- Anchors a cable bundle with one cable tie where it leaves a hollow robot joint, so that the twist stays inside the joint.
- Three joints to a robot: 1,200 a year.
- Datum: the line where the bundle's side touches the bracket, on a milled seat. The bundle rises square to the seat, and is 28 mm thick at one joint and 19 at two.
- Seat: milled from 4 mm in front of that line to 42 behind it, 38 mm wide. The bundle rises through the middle of a round hole in it, 60 mm across where the threads are 32 mm behind the line and 42 mm where they are 25. So the metal begins only 11.5 to 20.5 mm behind the line, and at the joint with the smaller hole it ends at 35. A tube turns in the hole, 1 mm below the seat.
- Threads: two M4, 18 mm apart, 32 mm behind the line at two joints and 25 mm at the third.
- Tie: 3.6 mm wide. Allow a pull of 100 N.
- The cables have thin plastic sleeves and move slightly all day. The space is dry and closed.

Three joints with two screw positions could mean two brackets. One with four holes costs nothing more to cut, and 2.5 mm of metal remains between neighbouring holes.

It is an angle of 3 mm S235, laser-cut and folded once, with a foot 38 by 30 mm and an upright 17 mm high. The upright's outer face is the datum line, so either bundle lies flat against it.

The tie sits 11 mm up, in a 3 mm deep round notch in each edge, and can't slide off. A pull of 100 N there, square to the upright, bends the fold with 100 × 8 = 800 N mm. On a section modulus of 45 mm³ that is 18 MPa. The bend ends 2 mm below the notches and may pull them a little out of round, which leaves room enough for a 3.6 mm tie in a 6 mm notch.

A pull along the bundle, out of the joint, is worse, because it lifts the foot, and only the screws, far behind the bundle, hold that down. From the middle of the thick bundle to the screws it bends the foot with 100 × (14 + 32) = 4,600 N mm. Beside the two screw holes 21 mm of width remain. In 2 mm DC01 they would have a section modulus of 14 mm³, and that makes 329 MPa. DC01 may yield at 140 MPa, so such a bracket could bend for good. The 3 mm S235 gives 31.5 mm³ and 146 MPa, against a yield of 235.

Thin sleeves rub on it all day, so it is tumbled until no edge cuts, then zinc-plated.

The model, in build123d:

```python
"""Cable bracket."""

import math
from typing import NamedTuple
from build123d import *

STOCK = 3  # on cast faces that are machined
PITCH = {3: 0.5, 4: 0.7, 5: 0.8, 6: 1, 8: 1.25, 10: 1.5, 12: 1.75, 16: 2}
TAP_DRILL = {3: 2.5, 4: 3.3, 5: 4.2, 6: 5, 8: 6.8, 10: 8.5, 12: 10.2, 16: 14}
CLEARANCE = {3: 3.4, 4: 4.5, 5: 5.5, 6: 6.6, 8: 9, 10: 11, 12: 13.5, 16: 18}
POINT = 0.3  # a drill's point, in diameters


class Motor(NamedTuple):
    """An AC servo with brake and absolute encoder, to its catalogue's sizes."""
    watts: int
    newton_metres: float
    frame: float
    length: float
    flange: float
    pilot_r: float
    pilot: float
    bolt_r: float
    bolt: int
    shaft_r: float
    shaft: float
    grams: int

    @property
    def shoulder(self):
        return self.pilot + 1

    @property
    def short_pilot(self):
        """Then the whole pilot is needed to centre it, and its O-ring lies in a groove under the flange."""
        return self.pilot < 5

    @property
    def key(self):
        return 6 if self.shaft_r > 6 else 3

    @property
    def end_thread(self):
        """Size and depth."""
        return (5, 12) if self.shaft_r > 6 else (3, 8)


MOTOR_1 = Motor(1500, 7.16, 130, 163, 12, 55, 6, 72.5, 8, 11, 55, 8700)
MOTOR_3 = Motor(750, 2.4, 80, 148, 8, 35, 3, 45, 5, 9.5, 40, 3100)


class Drive(NamedTuple):
    """A hollow cycloidal reducer with its input stage. Heights count from the case's seat into the housing, and x points to the motor."""
    size: str
    ratio: float
    rated: float
    grams: int
    flange_r: float
    flange: float
    pilot_r: float
    spigot: float
    output_r: float
    output: float  # how far the carrier's face stands out
    deck: float  # the wall that the carrier is screwed to
    case_bolts: tuple  # radius, count, thread, length
    output_bolts: tuple
    tube_bolts: tuple
    tube_r: float
    dowel: tuple  # clocks the carrier: diameter, length
    port: float  # the angle of the grease port in the housing
    finger_screws: float  # how far the cable bracket's screws are from its finger
    module: float
    teeth: tuple  # pinion, wheel
    wheel_from: float
    wheel_to: float
    bearing: tuple  # bore, outside, width
    seal: tuple
    motor_seat: float
    motor: Motor
    key: int

    @property
    def distance(self):
        return self.module * sum(self.teeth) / 2

    @property
    def chamber_r(self):
        return max(self.pilot_r - STOCK, self.module * (self.teeth[1] + 2) / 2 + 3)

    @property
    def seal_from(self):
        return self.wheel_to + self.bearing[2] + 2

    @property
    def dowel_angle(self):
        count = self.output_bolts[1]
        return 360 / count * (count // 2)

    @property
    def dowel_at(self):
        return polar(self.output_bolts[0], self.dowel_angle)

    @property
    def grease_at(self):
        """Where the grease way goes through the carrier."""
        return (self.output_r - 10, 0)


LARGE = Drive("100C", 36.75, 980, 19500, 125, 26, 100, 22, 80, 48, 20, (116, 14, 10, 40), (62, 9, 12, 40), (36, 3, 5, 12), 28, (10, 20), -75, 32, 2, (25, 75), 44, 69, (75, 95, 10), (56, 72, 8), 100, MOTOR_1, 8)
SMALL = Drive("27C", 36.57, 265, 8500, 90, 20, 72, 18, 55, 40, 16, (81.5, 12, 8, 35), (43, 8, 8, 30), (26, 3, 4, 12), 19, (6, 16), -120, 25, 1.5, (25, 91), 39, 58, (50, 65, 7), (38, 50, 7), 80, MOTOR_3, 5)


def polar(r, angle, centre=(0, 0)):
    return (centre[0] + r * math.cos(math.radians(angle)), centre[1] + r * math.sin(math.radians(angle)))


def across(x, z=0):
    """The section at x: sketch x is y, sketch y is z, and the normal points to +x."""
    return Plane((x, 0, z), x_dir=(0, 1, 0), z_dir=(1, 0, 0))


def level(z):
    return Plane.XY.offset(z)


def shifted(plane, x, y=0, z=0):
    return Plane(plane.from_local_coords((x, y, z)), x_dir=plane.x_dir, z_dir=plane.z_dir)


def turned(profile, plane=Plane.XY):
    """The solid of revolution of (r, z) points about the plane's normal."""
    return plane * Solid.revolve(Face(Wire.make_polygon([(r, 0, z) for r, z in profile])), 360, Axis.Z)


class Folded(NamedTuple):
    """A strip of sheet, folded square at each corner of its middle line; it runs wide along an axis."""
    line: list
    axis: tuple
    wide: float
    thick: float
    radius: float

    def solid(self):
        with BuildLine() as path:
            FilletPolyline(*self.line, radius=self.radius + self.thick / 2)
        start = Plane(self.line[0], x_dir=self.axis, z_dir=Vector(self.line[1]) - Vector(self.line[0]))
        return Solid.sweep(Face.make_rect(self.wide, self.thick, start), path.wire())


class Holes(NamedTuple):
    plane: Plane
    at: list
    d: float
    depth: float
    kind: str = "drill"  # or "tap", "ream"
    through: bool = True
    sunk: tuple = None  # a counterbore's diameter and depth
    fine: float = None  # the pitch of a fine thread

    @property
    def pitch(self):
        return self.fine or PITCH[self.d]

    @property
    def drill(self):
        return (self.d - self.fine if self.fine else TAP_DRILL[self.d]) if self.kind == "tap" else round(round(self.d, 1) - (0.2 if self.d < 13 else 0.25), 2) if self.kind == "ream" else self.d

    @property
    def drilled(self):
        """How deep the drill's full diameter goes."""
        return self.depth + (0 if self.through or self.kind == "drill" else 3 * self.pitch if self.kind == "tap" else 1)

    def solids(self):
        top = [(0, 4), (self.sunk[0] / 2, 4), (self.sunk[0] / 2, -self.sunk[1]), (self.d / 2, -self.sunk[1])] if self.sunk else [(0, 0.2), (self.d / 2, 0.2)]
        below = [(self.drill / 2, -self.depth), (self.drill / 2, -self.drilled)] if self.drilled > self.depth else []
        end = [(self.d / 2, -self.depth - 1), (0, -self.depth - 1)] if self.through else [(self.d / 2, -self.depth), *below, (0, -self.drilled - POINT * self.drill)]
        return [turned(top + end, shifted(self.plane, *p)) for p in self.at]

    def seats(self, lift=0):
        """Where the heads of screws lie, lift above the face."""
        return [shifted(self.plane, *p, lift - (self.sunk[1] if self.sunk else 0)).location for p in self.at]

    def threads(self):
        return [{"male": False, "d": self.d, "pitch": self.pitch, "from": list(self.plane.from_local_coords((*p, 0))), "to": list(self.plane.from_local_coords((*p, -self.depth)))} for p in self.at]


def cleared(plane, at, screw, depth, sunk=None):
    return Holes(plane, at, CLEARANCE[screw], depth, sunk=sunk)


def machine(*features):
    """Cuts the features from the part that is being built."""
    for feature in features:
        add(feature.solids(), mode=Mode.SUBTRACT)


FINGER_SHEET, FINGER_HALF, FINGER_FOOT, TIE_HEIGHT, TIE_NOTCH = 3, 15, 38, 11, 6  # the sheet is S235: a pull along the bundle bends the foot at its screws
FINGER = Folded([(FINGER_FOOT, 0, FINGER_SHEET / 2), (FINGER_SHEET / 2, 0, FINGER_SHEET / 2), (FINGER_SHEET / 2, 0, TIE_HEIGHT + 6)], (0, 1, 0), 2 * FINGER_HALF, FINGER_SHEET, FINGER_SHEET)


def finger_holes(drive):
    return cleared(level(FINGER_SHEET), [(drive.finger_screws, way * 9) for way in (-1, 1)], 4, FINGER_SHEET)


FINGER_HOLES = [finger_holes(LARGE), finger_holes(SMALL), Holes(across(FINGER_SHEET, TIE_HEIGHT), [(way * FINGER_HALF, 0) for way in (-1, 1)], TIE_NOTCH, FINGER_SHEET)]

with BuildPart() as bracket:
    add(FINGER.solid())
    machine(*FINGER_HOLES)

result = bracket.part
```
